- Takes one phase of a 480 V delta supply, 31 A, and drives a 44-turn, 120 V winding on the same leg.
- For any supply from 440 to 500 V, an electrician must bring the no-load output within 2%, from the front with two spanners. The connection is a ring for M6; bolted up, it stands 24 high.
- It lies on a barrier 122 x 192 outside, corner radius 33. The next coil's axis is 165 to the side; leave 8 of air.
- Datum: the leg's axis at the coil's lower end. Turns may stand from 12 to 262 up, as do those of the inner winding.
- The start meets the underside of a strap 30 wide, centred, 7.85 up and from 138 forward.
- 10 kV impulse level. Rising air at 40 °C cools it; mean temperature 190 °C at most.
- Endways thrust in a fault must stay low; 2.4 kN is allowed for.
- 9,000 a year.

At 480 V the ratio asks for 480 × 44/120 = 176 turns. I wind 184 and tap down to 159, which covers 502 to 434 V. The widest step, 172 to 167, leaves an error of 1.5%.

- **Conductor:** paper-covered aluminium strip 4.9 x 3.7, 31/18.1 = 1.7 A/mm², in four layers, then varnished and baked.
- **Duct:** 10 of air parts the layers in pairs at front and rear only, so the coil is 154 wide and leaves 11 to the next.
- **Taps:** eyes folded in the strip, with a 6.4 hole 21 out from the coil's face. They need no weld. They alternate 16 left and right, because neighbours may be only 20.8 apart in height: that leaves 15.9 between two eyes, and the bolt, 24 long with its head, must go in there. On one side they are at least 41.6 apart, which leaves 36.7.
- **Taps at mid-height,** 67 to 197 up: turns left out at one end would part the middles of the two windings and raise the thrust. The price is a crossover down the front duct.
- **Start:** it comes down the same duct and out 6 above the coil's end, under its strap.

CAD program (CadQuery, mm):

```python
"""Primary winding. The finish is tap 1; its tail is held down by glass tape, wound round the coil just above that tap."""

import math
import cadquery as cq

leg_w = 66
stack = 102
tap_turns = (184, 180, 176, 172, 167, 163, 159)
primary_turns, primary_strip = tap_turns[0], (4.9, 3.7)
layer_turns, turn_pitch, top_turns = 47, 5.2, 11
winding_h = 250
margin = 12
wedge_gap = 6
tube_play, tube_t, tube_r = 1, 2, 6
half_build, duct, duct_tip, side_duct, barrier_t = 8, 10, 0.5, 8, 1


def grown(outline, by, ends=0):
    """A coil outline (half width, half depth, corner radius) after a further build, drawn out at front and rear by a duct."""
    return outline[0] + by, outline[1] + by + ends, outline[2] + by


tube_in = (leg_w / 2 + tube_play, stack / 2 + wedge_gap, tube_r)
secondary_in = grown(tube_in, tube_t)
secondary_out = grown(secondary_in, 2 * half_build, duct)
barrier_in = grown(secondary_out, side_duct, duct - side_duct)
primary_in = grown(barrier_in, barrier_t)
primary_out = grown(primary_in, 2 * half_build, duct)
stick_y = primary_in[1] + half_build + duct / 2
tap_x = 16
tap_eye = 21
tap_slit = 0.4
tap_h, tap_t = primary_strip
tap_y = -primary_out[1]
finish_z = margin + (layer_turns - top_turns - 0.5) * turn_pitch
tap_spots = [((-1) ** n * tap_x, finish_z - (primary_turns - turns) * turn_pitch) for n, turns in enumerate(tap_turns, 1)]
tap_window = (22, 11, 2)  # window for a tap in the paper laid over the coil's face; its width is also the length of a tap's root
lead_r = 3.6
h_lead_w, h_lead_t = primary_strip
lead_x = 10
lead_end_y = -153
h_start_y, h_duct_y, h_crossing = -98.5, -109.5, 7
lug_m6 = 6.4


def coil_block(outline):
    """A coil outline filled over the height of the winding."""
    return (
        cq.Workplane("XY", origin=(0, 0, margin))
        .rect(2 * outline[0], 2 * outline[1])
        .extrude(winding_h)
        .edges("|Z")
        .fillet(outline[2])
    )


def winding_halves(inner, outer):
    """Two halves of covered strip and layer paper, parted by air ducts at front and rear; along the sides they lie close."""
    under, over = grown(inner, half_build), grown(inner, half_build, duct)
    between_tips = (
        cq.Workplane("XY", origin=(0, 0, margin))
        .rect(2 * (over[0] - duct_tip), 2 * outer[1])
        .extrude(winding_h)
    )
    ducts = coil_block(over).intersect(between_tips).cut(coil_block(under))
    return coil_block(outer).cut(coil_block(inner)).cut(ducts)


def flat_lead(x, line, w, t):
    """A lead of that section, bent on its flat along a line of (y, z)."""
    spots = [cq.Vector(*p) for p in line]
    ways = [(b - a).normalized() for a, b in zip(spots, spots[1:])]
    normals = [cq.Vector(-way.y, way.x) for way in (ways[0], *ways, ways[-1])]
    mitres = [(a + b) * (t / 2 / (1 + a.dot(b))) for a, b in zip(normals, normals[1:])]
    outline = [p - m for p, m in zip(spots, mitres)] + [p + m for p, m in zip(spots, mitres)][::-1]
    lead = cq.Workplane("YZ", origin=(x - w / 2, 0, 0)).polyline(outline).close().extrude(w)
    for spot, mitre, before, after in zip(spots[1:], mitres[1:], ways, ways[1:]):
        inward = mitre * math.copysign(1, before.cross(after).z)
        for corner, radius in ((spot + inward, lead_r), (spot - inward, lead_r + t)):
            nearest = cq.selectors.NearestToPointSelector((x, corner.x, corner.y))
            lead = lead.edges("|X").edges(nearest).fillet(radius)
    return lead


def h_lead(end_y):
    """The primary's start: over the top of the inner layers, down the front duct, and out to the front below the turns."""
    top = margin + winding_h
    line = [(h_start_y, top), (h_start_y, top + h_crossing), (h_duct_y, top + h_crossing), (h_duct_y, margin / 2), (end_y, margin / 2)]
    return flat_lead(0, line, h_lead_w, h_lead_t)


def crossover():
    """From the top of the primary's second layer, down the front duct beside the start, to the lowest of the third layer's top turns."""
    high, low = (margin + winding_h - (turns + 0.5) * turn_pitch for turns in (0, top_turns))
    y, reach = -stick_y, (duct + half_build) / 2
    return flat_lead(lead_x, [(y + reach, high), (y, high), (y, low), (y - reach, low)], h_lead_w, h_lead_t)


def neck_and_eye(skin):
    """The slit and the eye of a tap, grown by a skin, with the neck running into the eye in a bend."""
    neck, eye, bend = tap_slit / 2 + skin, lug_m6 / 2 + skin, lead_r + tap_t - skin
    bend_x = neck + bend
    rise = math.sqrt((eye + bend) ** 2 - bend_x**2)
    touch_x = bend_x * eye / (eye + bend)
    touch_y = -tap_eye + rise * eye / (eye + bend)
    return (
        cq.Workplane("XY", origin=(0, 0, -tap_h / 2))
        .moveTo(neck, 0)
        .lineTo(neck, -tap_eye + rise)
        .tangentArcPoint((touch_x, touch_y), relative=False)
        .threePointArc((0, -tap_eye - eye), (-touch_x, touch_y))
        .tangentArcPoint((-neck, -tap_eye + rise), relative=False)
        .lineTo(-neck, 0)
        .close()
        .extrude(tap_h)
    )


def tap_loop():
    """The strip is drawn out at its mark as the turn is laid, bared, and folded on its flat round a pin; it stays in the height of its own turn.
    The neck keeps its paper, and is squeezed shut and tied against the pull. The coil's face on y = 0."""
    root = cq.Workplane("XY").box(tap_window[0], tap_t, tap_h).translate((0, tap_t / 2, 0))
    neck_corners = cq.selectors.BoxSelector((-tap_t - 1, -1, -1), (tap_t + 1, 1, 1))
    outside = root.union(neck_and_eye(tap_t)).edges("|Z").edges(neck_corners).fillet(lead_r)
    return outside.cut(neck_and_eye(0))


loop = tap_loop()
winding = winding_halves(primary_in, primary_out).union(h_lead(lead_end_y)).union(crossover())
for x, z in tap_spots:
    winding = winding.union(loop.translate((x, tap_y, z)))

result = winding
```
